Children carry loose kit pieces, up to 0.5 kg with jerks of three times that, in a small plastic case of 0.08 kg that needs a handle on its top side. The wall there is 1.6 mm thick, leans in by 1° from the seam with the lid, and has two 3.6 mm holes, 17 mm from that seam and 28 mm to each side of the middle; two latches begin 35.5 mm from the middle and come within 6.6 mm of the line through the holes. The handle has to go on by hand and survive being dropped, at 10,000 a year.

A soft strap can be its own fastener. Moulded in TPE, it needs no screws or pins and does not break in a fall.

Under each end is a mushroom stud with a 3.6 mm neck and a 4.8 mm head. The head tapers to 2.6 mm, so it squeezes through the hole and opens out behind the wall. The neck is 1.9 mm long for the 1.6 mm wall. With the case, a jerk is 3 × 0.58 kg × 9.81 m/s² = 17 N, which puts 8.5 N on a neck of 10 mm², or 0.85 MPa. The soft strap rises only 6 mm in 13, so it also drags each neck inward with 8.5 × 13 / 6 = 18 N, or 1.8 MPa in shear, and tips the head in its hole. Whether the necks stand this and how firmly the heads hold in their holes has to be tested, with the pull at the strap's middle.

The strap is 72 mm long, 2.6 mm thick at the ends and the crown, and 12 mm wide, which leaves 0.6 mm to the latches. It arches 6 mm clear of the case in the middle, with large radii along the bends. That is enough to pinch it, not to put a finger through. It is moulded on edge with the parting through the studs, so neither they nor the arch need a slide.

The model, in FreeCAD:

```python
"""Case handle. x runs along the wall from its middle; y points up out of the case, from the case's middle, 50 below the wall at its seam; z = 0 goes through the holes' axes."""

import math
import FreeCAD as App
import Part
from FreeCAD import Vector

SIDES = (1, -1)
DRAFT = 0.6
P = 10
CASE_H = 100
CASE_SEAM = 34
CASE_WALL = 1.6
HANDLE_X = 28
HANDLE_Z = 17
STUD = 3.6


def outline(corners, z=0, inset=0):
    """A polygon, counterclockwise, at height z and moved inwards by inset; a corner's third number is its radius."""
    points = [Vector(c[0], c[1], z) for c in corners]
    edges, stops = [], []
    for i, corner in enumerate(corners):
        before = (points[i] - points[i - 1]).normalize()
        after = (points[(i + 1) % len(points)] - points[i]).normalize()
        turn = before.x * after.y - before.y * after.x
        spread = 1 + before.dot(after)
        # from the corner inwards, as long as the corner moves per mm of inset
        inwards = Vector(-before.y - after.y, before.x + after.x, 0) * (1 / spread)
        point = points[i] + inwards * inset
        if len(corner) > 2 and corner[2]:
            side = 1 if turn > 0 else -1
            radius = corner[2] - side * inset
            length = radius * abs(turn) / spread
            centre = point + inwards * (side * radius)
            middle = centre + (point - centre).normalize() * radius
            start, stop = point - before * length, point + after * length
            edges.append((start, Part.Arc(start, middle, stop).toShape()))
            stops.append(stop)
        else:
            edges.append((point, None))
            stops.append(point)

    path = []
    for i, (start, arc) in enumerate(edges):
        if arc:
            path.append(arc)
        path.append(Part.LineSegment(stops[i], edges[(i + 1) % len(edges)][0]).toShape())
    return Part.Wire(path)


def prism(corners, z0, z1, draft=DRAFT):
    """A solid from z0, where the outline has its size, to z1; it narrows on the way by the draft."""
    inset = abs(z1 - z0) * math.tan(math.radians(draft))
    return Part.makeLoft([outline(corners, z0), outline(corners, z1, inset)], True, True)


def case_studs(spots, z):
    """Mushroom studs that snap through the case's wall. z and CASE_SEAM are the distances of holes and seam from the case's large face; between them the wall leans in by 1 degree."""
    y = CASE_H / 2 - (CASE_SEAM - z) * math.tan(math.radians(1)) + 0.1
    neck = CASE_WALL + 0.2
    up = Vector(0, 1, 0)
    studs = []
    for x in spots:
        studs.append(Part.makeCylinder(STUD / 2, neck + 1, Vector(x, y - neck, 0), up))
        studs.append(Part.makeCone((STUD - 1) / 2, (STUD + 1.2) / 2, 2, Vector(x, y - neck - 2, 0), up))
    return studs


base, end = CASE_H / 2 - 0.1, HANDLE_X + 8
half = [(end, base), (end, base + 2.6, 1.2), (HANDLE_X - 5, base + 2.6, 12), (P, base + 8.6, 30)]
under = [(P - 0.6, base + 6, 27), (HANDLE_X - 5.6, base, 14)]
corners = [*half, *[(-x, *rest) for x, *rest in half[::-1] + under[::-1]], *under]
halves = [prism(corners, 0, s * 6) for s in SIDES]
studs = case_studs([s * HANDLE_X for s in SIDES], HANDLE_Z)
strap = halves[0].multiFuse(halves[1:] + studs).removeSplitter()

result = strap
Part.show(result)
```
